On a boat's deck, two straps hold a vehicle down by its wing. Each ends at an anchor behind an upright saddle; design that anchor. We use 24 a year.

Measure x aft from the saddle's rear face and z from the hull's axis. The strap's ratchet has a jaw 21 mm wide with an M10 bolt, at x = 34, z = -88. It pulls with 3.5 kN, forward and up, 37 degrees above level. The tray's top is at z = -207, and M8 screws come up through it at x = 16 and 115. On each side an angle on the saddle reaches the anchor, with M6 screws at x = 20, z = -128 and -172. The two angles stand 20 mm apart.

The saddle is 32 mm thick and can't resist tipping, so the anchor must hold it upright too. It lives in salt spray.

The pull is 2.8 kN forward and 2.1 kN up. About the saddle's front foot that makes 2.8 x 119 + 2.1 x 66 = 470 N m, which would tip the saddle over. So anchor and brace are one plate: an eye at the top, and a foot that runs 130 mm back along the tray. With that length the rear M8 screw holds the moment at about 3 kN. Both screw holes have 26 mm of thread, cut into the plate's lower edge.

The plate is 20 mm thick, which fills the ratchet's 21 mm jaw and leaves room for M8 threads in its edge. The eye is 36 across with an 11 mm hole, and the bolt presses it with only 3500 / (20 x 10) = 18 MPa. From eye to foot the back edge slopes straight, along the way the load runs. Two M6 threads go right through, so the angles can be screwed on from both sides.

It is laser-cut 6061, tapped in a jig and painted.

The part in OpenSCAD (millimetres):

```openscad
// Aft lug: anchor and brace in one.
//
// Here x runs aft from the saddle's rear face, y up from the hull's axis (the brief's z), and z through the plate's thickness.

$fn = 96;

TRAY_TOP = -207;
CORE_T = 20;
FOOT_THREAD = 26;
STRAP_EYE = [34, -88];
EYE_D = 11;
KNEE_L = 130;
KNEE_FOOT = 34;
KNEE_SCREW_YS = [16, 115];
LUG_ANGLE_Z = -150;
ANGLE_PITCH = 22;
ANGLE_LUG_HOLE = 20;
SCREW = 8;
SCREW_PITCH = 1.25;
TAP_DRILL = 6.8;
BOTH = [1, -1];
eps = 1;

function polar(r, angle) = r * [cos(angle), sin(angle)];

// A blind thread, drilled two pitches deeper.
module tapped(size, depth, pitch, drill) {
    core = drill / 2;
    deep = depth + 2 * pitch;
    rotate_extrude()
        polygon([
            [0, 1.5], [size / 2, 1.5], [size / 2, -depth],
            [core, -depth], [core, -deep], [0, -deep - 0.6 * core]
        ]);
}

// A plate that stands out from a saddle's face between two angles, with an eye for a strap.
module eye_plate(outline) {
    difference() {
        linear_extrude(CORE_T)
            difference() {
                union() {
                    polygon(concat(outline, [STRAP_EYE, [0, STRAP_EYE[1] - 12]]));
                    translate(STRAP_EYE) circle(18);
                }
                translate(STRAP_EYE) circle(d = EYE_D);
            }
        for (s = BOTH)
            translate([ANGLE_LUG_HOLE, LUG_ANGLE_Z + s * ANGLE_PITCH, -eps])
                cylinder(r = 3, h = CORE_T + 2 * eps);
    }
}

difference() {
    eye_plate([
        [0, TRAY_TOP],
        [KNEE_L, TRAY_TOP],
        [KNEE_L, TRAY_TOP + KNEE_FOOT],
        STRAP_EYE + polar(17, 45)
    ]);
    // the screw holes in the foot's lower edge
    for (x = KNEE_SCREW_YS)
        translate([x, TRAY_TOP, CORE_T / 2])
            rotate([90, 0, 0])
                tapped(SCREW, FOOT_THREAD, SCREW_PITCH, TAP_DRILL);
}
```
